We need the part that closes a servo's gear room and hangs the servo in its panel. Origin: body's middle, standing face; axes at y=0, mm.

Below, at z=27.5, is a case 39.7×19.7. A 17.98 spigot round x=−10.1 and two lips, 17.98 over their outer faces from x=−3.2 to 14.4, stand 0.8 above it.

It seats a 12.7×3.175 bearing at x=−10.1 from z=34.6 (300 N sideways, 6.34 shaft), a 4.5×3 bush at x=0.9 and a 3.2×2.2 bush at x=9.9, both from z=34.4. The pin at x=0.9 ends at z=37.8.

Gears inside: 17.6 across at x=−10.1 up to z=32.0; 14.8 at x=0.9 up to z=34.2; at x=9.9, 14.8 up to z=28.1, 10.8 up to z=32.0 and 4.5 up to z=34.2.

Four 1.8 screws at (±17.5, ±7.8) come from below to z=33.5. Panel screws: 49.4×10, or 2.5 mm ones on 48×10. Horns start at z=40.1. A 10.5×15.6 label goes on top. Shaft torque: 2.4 N m. Yearly: 50,000.

The cover ties the upper bearing to the panel, so seat, locating bore and ears are one moulding in PA6-GF30 that opens along z.

An 18 mm bore fits the spigot and also houses the 17.6 mm wheel. Beside it the wall is only 0.87 mm, and 0.77 at the end. The bearing is pressed into a 12.65 mm seat; 300 N over 12.7 x 3.175 is 7 MPa. Ribs tie its boss to the walls and both bush bosses. The roof there rises in two rings, which leave at least 1.3 mm over the seat; at the hump's 38.5 it would be 0.7.

The ears are 2.5 mm thick, each with a sloping middle rib. Their 4.3 mm holes sit on 49.4 x 10 and open to the ear's end; a 2.5 mm screw on the 48 mm pattern still fits inside them. The case screws form their threads in 1.5 mm pilot holes.

The model, in build123d:

```python
"""Top cover."""

from collections import namedtuple
from math import copysign, radians, tan
from build123d import *

CASE_L, CASE_W, CASE_H, CASE_R = 40.1, 20.1, 38.9, 1.3
BASE_Z, LOWER_SEAM, UPPER_SEAM = 0.7, 7.3, 27.5
DRAFT, SHORT_DRAFT, EDGE_R = 0.5, 2, 0.2
WALL, INSIDE_R = 1.3, 0.35
LEAN = (UPPER_SEAM - LOWER_SEAM) * tan(radians(DRAFT))
DECK_L, DECK_W, DECK_R = CASE_L - 2 * LEAN, CASE_W - 2 * LEAN, CASE_R - LEAN
DECK_Z = 25.8
SPIGOT_D = 18
SPIGOT_WRAP = 4.8
SPIGOT_RIB_W = 2.4
LIP_X, LIP_L, LIP_H, LIP_END_GAP = 5.6, 17.6, 0.8, 0.4
LEAD_IN, LEAD_IN_ANGLE, STAND_OFF = 0.3, 27, 0.1  # STAND_OFF keeps a face clear of one that it must not seat on
SCREW_PITCH = (35, 15.6)
PILOT_D = 1.5
PILOT_END = 34.4
COLUMN_R = 2.1
SCREW_SPOTS = [(i * SCREW_PITCH[0] / 2, j * SCREW_PITCH[1] / 2) for i in (-1, 1) for j in (-1, 1)]
Gear = namedtuple("Gear", "module teeth shift addendum pressure_angle backlash", defaults=(1, 20, 0.025))
PINION_2, WHEEL_3 = Gear(0.35, 10, 0.52, 0.9), Gear(0.35, 41, -0.3)
PINION_3, OUTPUT_WHEEL = Gear(0.5, 10, 0.45, 0.95), Gear(0.5, 34, -0.45)


def centres(pinion, wheel):
    return round(pinion.module * ((pinion.teeth + wheel.teeth) / 2 + pinion.shift + wheel.shift), 1)


OUTPUT_X = -10.1
CENTRE_X = OUTPUT_X + centres(PINION_3, OUTPUT_WHEEL)
FAR_X = CENTRE_X + centres(PINION_2, WHEEL_3)
CENTRE_PIN_D = 2
CENTRE_PIN_L = 13.8
FAR_PIN_D = 1.5
PIN_PRESS = 0.02
PIN_FIT = 0.01
Bush = namedtuple("Bush", "d length bore")
DECK_BUSH, COVER_BUSH, FAR_BUSH = Bush(5, 2, CENTRE_PIN_D - PIN_PRESS), Bush(4.5, 3, CENTRE_PIN_D + PIN_FIT), Bush(3.2, 2.2, FAR_PIN_D + PIN_FIT)
BUSH_PROUD, BUSH_PRESS, PIN_POCKET_D = 0.2, 0.03, 2.6
WHEEL_1_T = 0.8
WHEEL_2_T = 1
WHEEL_3_T = 1.9
GEAR_3_L = 5.8
GEAR_GAP, END_PLAY = 0.3, 0.2
GEAR_1_L = WHEEL_1_T + WHEEL_2_T + 2 * GEAR_GAP
GEAR_1_Z = DECK_Z + BUSH_PROUD
GEAR_3_Z = GEAR_1_Z + GEAR_1_L
TRAIN_TOP = GEAR_3_Z + GEAR_3_L
UNDER_WHEEL_3 = TRAIN_TOP - WHEEL_3_T - GEAR_GAP  # the top of the 10.8 mm step of the gear at FAR_X, and of the output wheel
LOWER_BUSH_Z, UPPER_BUSH_Z = GEAR_1_Z - DECK_BUSH.length, TRAIN_TOP + END_PLAY
Bearing = namedtuple("Bearing", "bore d width ring")
UPPER_BEARING = Bearing(6.35, 12.7, 3.175, 0.9)
PLASTIC_PRESS, INNER_RING_ROOM, RELIEF_H = 0.05, 1.9, 0.2  # the outer rings are pressed onto shoulders that clear the inner ones
UPPER_BEARING_Z = UPPER_BUSH_Z + BUSH_PROUD
SHAFT_PLAY = 0.15
EARS_L, EAR_W, EAR_T, EAR_R, EAR_COVE = 54, 19, 2.5, 1.2, 0.4
MOUNT_PITCH, MOUNT_D, MOUNT_SLOT = (49.4, 10), 4.3, 2.5  # standard servo bay; the open holes also take 2.5 mm screws on 48 x 10
EAR_RIB_W, EAR_RIB_ROOT, EAR_RIB_TIP, EAR_RIB_DRAFT, EAR_RIB_COVE = 1.6, 2, 1, 5, 0.6
SHOULDER_Z, STEP_Z, HUMP_Z, PAD_Z = 36.4, 36.7, 38.5, 38.9
STEP_L, STEP_W, STEP_R = 38.6, 18.6, 0.6
HUMP_D, HUMP_W, HUMP_END, HUMP_R, HUMP_BLEND = 19.3, 17.2, 14.1, 0.5, 6
PAD_START, PAD_BUMP_D = 1.7, 4.6
LOBE_X, LOBE_D, LOBE_Z = 12.1, 9, 38.4
RINGS = [(13.2, 39.1), (11.1, BASE_Z + CASE_H)]  # diameter, top
SHAFT_HOLE = 6.6
BOSS_WALL, TIE_RIB_W, BEARING_RIB_ANGLES = 1, 1, (70, 110, 160)


def drafted(outline, base, end, angle=DRAFT, edge=0):
    """The outline, drawn from height base to height end, up or down. It narrows by the draft angle; edge rounds its far rim."""
    solids = []
    for face in outline.faces():
        with BuildPart() as prism:
            extrude(face, abs(end - base), dir=(0, 0, 1))
            if angle:
                draft(prism.faces().sort_by(Axis.Z)[1:-1], Plane.XY, angle)
            if edge:
                fillet(prism.faces().sort_by(Axis.Z)[-1].edges(), edge)
            if end < base:
                mirror(about=Plane.XY, mode=Mode.REPLACE)
        solids.append(prism.solid().moved(Pos(0, 0, base)))
    return solids


def discs(d, *spots):
    with BuildSketch() as outline:
        with Locations(*spots):
            Circle(d / 2)
    return outline.sketch


def bars(length, width, *spots, r=0):
    with BuildSketch() as outline:
        with Locations(*spots):
            RectangleRounded(length, width, r) if r else Rectangle(length, width)
    return outline.sketch


def corners(r, spots=SCREW_SPOTS):
    """What lies within r of each screw, and from there out past the case's corner."""
    return bars(4 * r, 4 * r, *[(x + copysign(r, x), y + copysign(r, y)) for x, y in spots], r=r)


def mouths(d, z, way, *spots):
    """Lead-in chamfers for holes that open at height z and run on upward (way = 1) or downward (-1)."""
    return drafted(discs(d + LEAD_IN, *spots), z, z + way * LEAD_IN * 1.5, LEAD_IN_ANGLE)


def hump_outline(inset=0):
    with BuildSketch() as outline:
        with Locations((OUTPUT_X, 0)):
            Circle(HUMP_D / 2 - inset)
            Rectangle(HUMP_END - OUTPUT_X - inset, HUMP_W - 2 * inset, align=(Align.MIN, Align.CENTER))
        fillet(outline.vertices().filter_by(lambda v: abs(v.Y) > 1 and v.X < PAD_START), HUMP_BLEND + inset)
        fillet(outline.vertices().group_by(Axis.X)[-1], HUMP_R)
    return outline.sketch


def ear_ribs():
    """Each falls from the skirt to its ear's end, with a rounded crest and a cove along both feet."""
    ear_top, tip = UPPER_SEAM + EAR_T, EARS_L / 2 - EDGE_R - STAND_OFF
    with BuildPart() as ribs:
        with BuildSketch(Plane.YZ) as section:
            with Locations((0, ear_top)):
                Trapezoid(EAR_RIB_W, 2 * EAR_RIB_ROOT, 90 - EAR_RIB_DRAFT, align=(Align.CENTER, Align.MIN))
                Rectangle(2 * EAR_RIB_W, EAR_T / 2, align=(Align.CENTER, Align.MAX))
            fillet(section.vertices().group_by(Axis.Y)[1].sort_by(Axis.X)[1:3], EAR_RIB_COVE)
        extrude(amount=tip, both=True)
        with BuildSketch(Plane.XZ):
            side = [(tip, UPPER_SEAM), (tip, ear_top + EAR_RIB_TIP), (DECK_L / 2 - WALL / 2, ear_top + EAR_RIB_ROOT)]
            Polygon(*side, *[(-x, z) for x, z in reversed(side)], align=None)
        extrude(amount=EAR_RIB_W, both=True, mode=Mode.INTERSECT)
        fillet([edge for edge in ribs.edges() if edge.center().Z > ear_top + EAR_RIB_TIP + STAND_OFF and edge.length > EAR_RIB_W], EDGE_R)
    return ribs.part


output, bushes = (OUTPUT_X, 0), [(COVER_BUSH, (CENTRE_X, 0)), (FAR_BUSH, (FAR_X, 0))]
ear_top, ceiling, hump_ceiling = UPPER_SEAM + EAR_T, STEP_Z - WALL, HUMP_Z - WALL
rebate_top, bore_top, bearing_top = UPPER_SEAM + LIP_H + STAND_OFF, UNDER_WHEEL_3 + SHAFT_PLAY + GEAR_GAP, UPPER_BEARING_Z + UPPER_BEARING.width
with BuildPart() as cover:
    # Skirt, step, gear hump with its label pad, and the rings round the shaft
    add(drafted(bars(DECK_L, DECK_W, (0, 0), r=DECK_R), UPPER_SEAM, SHOULDER_Z, edge=EDGE_R / 2))
    add(drafted(bars(STEP_L, STEP_W, (0, 0), r=STEP_R), SHOULDER_Z, STEP_Z, SHORT_DRAFT, EDGE_R / 2))
    add(drafted(hump_outline(), SHOULDER_Z, HUMP_Z, SHORT_DRAFT, EDGE_R))
    add(drafted(bars(HUMP_END - PAD_START, HUMP_W, ((HUMP_END + PAD_START) / 2, 0), r=HUMP_R), SHOULDER_Z, PAD_Z, SHORT_DRAFT, EDGE_R / 2))
    add(drafted(discs(PAD_BUMP_D, (PAD_START, 0)), HUMP_Z, PAD_Z, SHORT_DRAFT, EDGE_R / 2))
    add(drafted(discs(LOBE_D, (LOBE_X, 0)), STEP_Z, LOBE_Z, SHORT_DRAFT, EDGE_R))
    for d, top in RINGS:
        add(drafted(discs(d, output), HUMP_Z, top, SHORT_DRAFT, EDGE_R))
    # Ears, with their ribs and open holes
    with BuildSketch() as ears:
        RectangleRounded(EARS_L, EAR_W, EAR_R)
        with GridLocations(*MOUNT_PITCH, 2, 2):
            Circle(MOUNT_D / 2, mode=Mode.SUBTRACT)
        with GridLocations(EARS_L, MOUNT_PITCH[1], 2, 2):
            Rectangle(EARS_L - MOUNT_PITCH[0], MOUNT_SLOT, mode=Mode.SUBTRACT)
    add(drafted(ears.sketch, UPPER_SEAM, ear_top, 1, EDGE_R))
    on_ears = cover.edges().filter_by(Axis.Y).filter_by_position(Axis.Z, ear_top - EDGE_R / 2, ear_top + EDGE_R / 2)
    fillet(on_ears.filter_by_position(Axis.X, -DECK_L / 2, DECK_L / 2), EAR_COVE)
    add(ear_ribs())
    # Gear room, the spigot's bore, which two ribs carry on past its widest place, and the lips' rebates
    with BuildSketch() as room:
        Rectangle(DECK_L - 2 * WALL, DECK_W - 2 * WALL)
        add(corners(COLUMN_R), mode=Mode.SUBTRACT)
        fillet([v for v in room.vertices() if abs(v.X) > SCREW_PITCH[0] / 2 + EDGE_R or abs(v.Y) > SCREW_PITCH[1] / 2 + EDGE_R], 2 * INSIDE_R)
        add(bars(SPIGOT_RIB_W, 2 * WALL, *[(OUTPUT_X + SPIGOT_WRAP - SPIGOT_RIB_W / 2, side * (DECK_W / 2 - WALL)) for side in (-1, 1)], r=INSIDE_R), mode=Mode.SUBTRACT)
    add(drafted(room.sketch, UPPER_SEAM, ceiling, edge=INSIDE_R), mode=Mode.SUBTRACT)
    add(drafted(discs(SPIGOT_D, output), UPPER_SEAM, bore_top), mode=Mode.SUBTRACT)
    add(drafted(bars(LIP_L + 2 * LIP_END_GAP, SPIGOT_D, (LIP_X, 0)), UPPER_SEAM, rebate_top), mode=Mode.SUBTRACT)
    add(drafted(hump_outline(WALL), bore_top, hump_ceiling, 1, INSIDE_R), mode=Mode.SUBTRACT)
    add(drafted(discs(LOBE_D - 2 * WALL, (LOBE_X, 0)), ceiling, hump_ceiling, SHORT_DRAFT, INSIDE_R), mode=Mode.SUBTRACT)
    # Bosses for the bearing and the two bushes, tied to each other and to the walls by ribs
    add(drafted(discs(UPPER_BEARING.d + 2 * BOSS_WALL, output), hump_ceiling, UPPER_BEARING_Z, 1))
    for bush, spot in bushes:
        add(drafted(discs(bush.d + 2 * WALL, spot), hump_ceiling, UPPER_BEARING_Z, SHORT_DRAFT))
    with BuildSketch() as ribs:
        with Locations(output):
            for angle in BEARING_RIB_ANGLES:
                for side in (-1, 1):
                    Rectangle(SPIGOT_D / 2, TIE_RIB_W, side * angle, align=(Align.MIN, Align.CENTER))
            Rectangle(FAR_X - OUTPUT_X, TIE_RIB_W, align=(Align.MIN, Align.CENTER))
            Rectangle(CENTRE_X - OUTPUT_X, COVER_BUSH.d, align=(Align.MIN, Align.CENTER))
        add(bars(TIE_RIB_W, HUMP_W - WALL, (CENTRE_X, 0)))
    add(drafted(ribs.sketch, hump_ceiling, UPPER_BEARING_Z + BUSH_PROUD, 1))
    # Seats and pilot holes
    add(drafted(discs(UPPER_BEARING.d - PLASTIC_PRESS, output), UPPER_BEARING_Z, bearing_top, 0), mode=Mode.SUBTRACT)
    add(drafted(discs(UPPER_BEARING.d - INNER_RING_ROOM, output), bearing_top, bearing_top + RELIEF_H, 0), mode=Mode.SUBTRACT)
    add(drafted(discs(SHAFT_HOLE, output), bearing_top, BASE_Z + CASE_H, 0), mode=Mode.SUBTRACT)
    add(mouths(UPPER_BEARING.d - PLASTIC_PRESS, UPPER_BEARING_Z, 1, output), mode=Mode.SUBTRACT)
    for bush, spot in bushes:
        add(drafted(discs(bush.d - BUSH_PRESS, spot), UPPER_BUSH_Z, UPPER_BUSH_Z + bush.length, 0), mode=Mode.SUBTRACT)
        add(mouths(bush.d - BUSH_PRESS, UPPER_BEARING_Z, 1, spot), mode=Mode.SUBTRACT)
    add(drafted(discs(PIN_POCKET_D, (CENTRE_X, 0)), UPPER_BUSH_Z, LOWER_BUSH_Z + CENTRE_PIN_L + END_PLAY), mode=Mode.SUBTRACT)
    add(drafted(discs(PILOT_D, *SCREW_SPOTS), UPPER_SEAM, PILOT_END, 0), mode=Mode.SUBTRACT)
    add(mouths(PILOT_D, UPPER_SEAM, 1, *SCREW_SPOTS), mode=Mode.SUBTRACT)

result = cover.part
```
